- Job: the spring of a headphone band. Two work side by side over the head and press the ear pads inward.
- Datum: midway between the two lower fixing points, in the bow's own plane.
- Seats: a flat face at each end, 177.3 mm apart at the lower fixing points and leaning in 4.9° toward the crown. Each takes two 1.6 mm rivets 8 mm apart along the bow; the bow lies on the outer side.
- The pads act 40 to 66 mm below the lower rivets. They should stand about 97 mm apart at rest.
- Force from the pair: 1.5 to 4.5 N at each pad when these are 150 mm apart. Opening for the head takes up to 6 N, again and again, with no lasting set.
- Room: no higher than 105 mm above the datum; a leather cover goes round it.
- Skin moisture reaches the ends.
- 480 a year.

The bow must give a set force over a large spread without taking a set, so it is hard-rolled 301 stainless strip, 6 x 1 mm, which also stands skin moisture. It is laser cut flat and then rolled.

The middle line is one plain arc of radius 88.5 mm, which needs a single roll setting. Each end runs straight for 14.5 mm, so that both rivets sit on a flat and away from the curve. The holes are 1.8 mm for the 1.6 mm rivets.

With I = 1 mm⁴ for the pair and the pads about 50 mm below the arc's centre, the rate is EI / [R(πR²/2 + 4Rh + πh²)] = 0.06 N/mm. Spreading from 97 to 150 mm gives about 3 N. At 6 N, with the pads at their lowest, 70 mm below the centre, the crown sees 6 × 158.5 / 2 mm³ = 475 MPa, well below the yield of hard strip.

The corners are rounded to 2 mm, since the ends stay bare.

The model, in OpenSCAD:

```openscad
// Bow. The origin is the arc's centre, 3.9 mm above the brief's datum; x runs from ear to ear, z up.

$fn = 96;
ARC_STEPS = 180;
eps = 0.01;

SPAN = 184;  // between the rods that carry the ear pads, at the lower edges of the plates that the bows are riveted to
LEAN = 5;  // the plates lean in toward the crown
ROD_D = 3.5;
ROD_PLAY = 0.3;
HOUSING_FACE = -ROD_D / 2 - ROD_PLAY;
RIVET_HOLE = 1.8;
RIVET_PITCH = 8;
RIVET_Y = 15;
BOW_W = 6;
BOW_T = 1;
BOW_END_R = 2;
SPLAY = 9;
BOW_TAIL = 3;  // straight below the lower rivet
BOW_LEG = 11.5;  // straight above the lower rivet
BOW_LEAN = atan(tan(LEAN) * cos(SPLAY));
BOW_FOOT = SPAN / 2 + (HOUSING_FACE + BOW_T / 2) * cos(LEAN) - RIVET_Y * sin(LEAN);
BOW_R = (BOW_FOOT - BOW_LEG * sin(BOW_LEAN)) / cos(BOW_LEAN);

// Point on the right leg, r out from the bow's centre and drop below the end of the arc.
function leg_point(r, drop) =
    [r * cos(BOW_LEAN) + drop * sin(BOW_LEAN), r * sin(BOW_LEAN) - drop * cos(BOW_LEAN)];

// Points over the crown, from the right bend (from = 0) to the left one (from = 1), or back.
function crown(r, from, to) = [
    for (i = [0 : ARC_STEPS])
        let (t = from + (to - from) * i / ARC_STEPS, a = BOW_LEAN + t * (180 - 2 * BOW_LEAN))
        [r * cos(a), r * sin(a)]
];

leg = BOW_TAIL + BOW_LEG;
outer = BOW_R + BOW_T / 2;
inner = BOW_R - BOW_T / 2;
outer_foot = leg_point(outer, leg);
inner_foot = leg_point(inner, leg);

module bow() {
    rotate([90, 0, 0])
        linear_extrude(BOW_W, center = true)
            polygon(concat(
                [outer_foot],
                crown(outer, 0, 1),
                [[-outer_foot[0], outer_foot[1]], [-inner_foot[0], inner_foot[1]]],
                crown(inner, 1, 0),
                [inner_foot]
            ));
}

// local y runs up the right leg, from the lower rivet to the upper
module through_leg() {
    rotate([0, -BOW_LEAN, 0])
        rotate([90, 0, 90])
            translate([0, 0, BOW_R - BOW_T])
                linear_extrude(2 * BOW_T)
                    children();
}

module end_corners() {
    for (m = [0, 1])
        mirror([m, 0])
            translate([BOW_W / 2 - BOW_END_R, BOW_END_R - leg])
                difference() {
                    translate([0, -BOW_END_R - eps])
                        square(BOW_END_R + eps);
                    circle(BOW_END_R);
                }
}

module rivets() {
    for (y = [-BOW_LEG, RIVET_PITCH - BOW_LEG])
        translate([0, y])
            circle(RIVET_HOLE / 2);
}

difference() {
    bow();
    for (m = [0, 1])
        mirror([m, 0, 0]) {
            through_leg() end_corners();
            through_leg() rivets();
        }
}
```
